When the latch lets go, the lid over a robotic mower's control panel should pop up far enough for a finger to get under it. This part does the lifting. Datum: a point on the frame's seat plane; x forward, z up.

- Two frame bosses, 6 mm across, for 2.9 mm screws at x −8 and x −17 mm, top at z 0.
- The shut lid presses down with a short rib at x 42 mm, z 7 mm.
- A second rib, along the lid's side, runs beside the place for the foot and the arm: its face is 6.15 mm to the right of the screws' line, and it reaches down to z 4.7 mm at x 42 mm and to z −2.1 mm at x −20 mm. The lid has 0.4 mm of play to either side in its hinge.
- Push on the shut lid: about 3 N. More would make the lid hard to shut; the lid's own weight takes about 1 N at this place.
- Lift: at least 3 mm at the rib, against the lid's weight.
- The lid stays shut for months at a time, and the push must not fade.
- Damp, with some rain.
- 10,000 a year.

Only a few millimetres of lift are wanted from a place that is long and low, which suits a leaf better than a coil. It is stamped from stainless spring steel 301, 0.5 mm thick and 12 mm wide, with a flat foot for the two screws and an arm of 46 mm.

From the front screw to the lid's rib the leaf is 50 mm long. Its stiffness is 3 × 190,000 × 0.125 / 50³ = 0.57 N/mm, so 3 N takes a little over 5 mm. The lid's 1 N uses up 1.8 mm of that, and the rib rises about 3.5 mm. With the lid shut the arm stands at 9 degrees, which meets the rib; it is made about 7 degrees steeper and is pressed down to that angle.

The highest stress is at the front screw hole, where 8.9 mm of width remain: 3 N × 50 mm gives about 400 MPa. That is well under the yield of this hard-rolled steel, so the leaf keeps its push through months under load.

The strip lies 2 mm to the left of the screws' line, which leaves 2.15 mm between it and the lid's side rib. Centred on the screws, it would leave 0.15 mm, and the lid can stray 0.4 mm. That rib could then land on the edge of the foot, which is screwed down and does not yield. At x −20 mm the foot's top is at z 0.5 mm and the rib must come down to z −2.1 mm, so the lid would stop 2.6 mm too high there and would not latch.

The leaf can also turn on its screws, which are only 9 mm apart. In holes of 3.4 mm the arm's end could swing 0.25 + 52 × 0.5 / 9 = 3.1 mm toward the rib, which is more than the gap. The holes are therefore 3.1 mm, 0.2 mm wider than the screws, and the swing is 0.1 + 52 × 0.2 / 9 = 1.3 mm. With the lid's play that makes 1.7 mm, so the leaf stays clear of the rib.

The model, in build123d:

```python
"""Lid spring."""

import functools
import math
from build123d import *

LEAF_HOLE = 3.1  # close round the 2.9 mm screws, so that the arm swings little
STRIP_CORNER = 2
LEAF_WIDE = 12
LEAF_ASIDE = 2  # from the screws' line to the strip's middle, away from the lid's side rib
LEAF_SHEET = 0.5
LEAF_ARM = 46
LEAF_ANGLE = 9
LEAF_FOOT = 22
LEAF_SCREWS = (-8, -17)
LEAF_BEND = 3


def rounded(points, radius=0):
    """A closed outline through points in a plane; its corners take one radius, or one each."""
    corners, turns = [Vector(p) for p in points], []
    for k, (corner, r) in enumerate(zip(corners, radius if isinstance(radius, (list, tuple)) else [radius] * len(corners))):
        back, on = (corners[k - 1] - corner).normalized(), (corners[(k + 1) % len(corners)] - corner).normalized()
        half = math.radians(back.get_angle(on)) / 2
        turns.append([corner + back * (r / math.tan(half)), corner + (back + on).normalized() * (r / math.sin(half) - r),
                      corner + on * (r / math.tan(half))] if r else [corner])
    edges = []
    for turn, following in zip(turns, turns[1:] + turns[:1]):
        edges += [Edge.make_three_point_arc(*turn)] if len(turn) > 1 else []
        edges.append(Edge.make_line(turn[-1], following[0]))
    return Wire(edges)


def folded(middle, thick, radius, wide):
    """A bent strip from its middle line in x and z, with round corners at its ends."""
    points = [Vector(x, 0, z) for x, z in middle]
    ways = [(b - a).normalized() for a, b in zip(points, points[1:])]
    normals = [Vector(-way.Z, 0, way.X) for way in ways]
    turns = [0, *(math.copysign(1, way.dot(normal)) for way, normal in zip(ways[1:], normals)), 0]
    sides = [[(p + (m + n) * (side * thick / 2 / (1 + m.dot(n))), turn and radius + thick * (turn != side))
              for p, m, n, turn in zip(points, normals[:1] + normals, normals + normals[-1:], turns)] for side in (1, -1)]
    corners, radii = zip(*sides[0], *reversed(sides[1]))
    strip = Solid.extrude(Face(rounded([p - Vector(0, wide / 2, 0) for p in corners], radii)), (0, wide, 0))
    return strip.fillet(STRIP_CORNER, [edge for edge in strip.edges().filter_by(GeomType.LINE) if abs(edge.length - thick) < 0.001])


def polar(radius, count, start=0):
    return [(radius * math.cos(a), radius * math.sin(a)) for a in (math.radians(start + 360 * k / count) for k in range(count))]


LEAF = [(x, z + LEAF_SHEET / 2) for x, z in ((-LEAF_FOOT, 0), (0, 0), *polar(LEAF_ARM, 1, LEAF_ANGLE))]


@functools.cache
def make_lid_spring():
    with BuildPart() as leaf:
        add(folded(LEAF, LEAF_SHEET, LEAF_BEND, LEAF_WIDE).moved(Pos(0, LEAF_ASIDE, 0)))
        with Locations(*[(x, 0) for x in LEAF_SCREWS]):
            Hole(LEAF_HOLE / 2)
    return leaf.part


result = make_lid_spring()
```
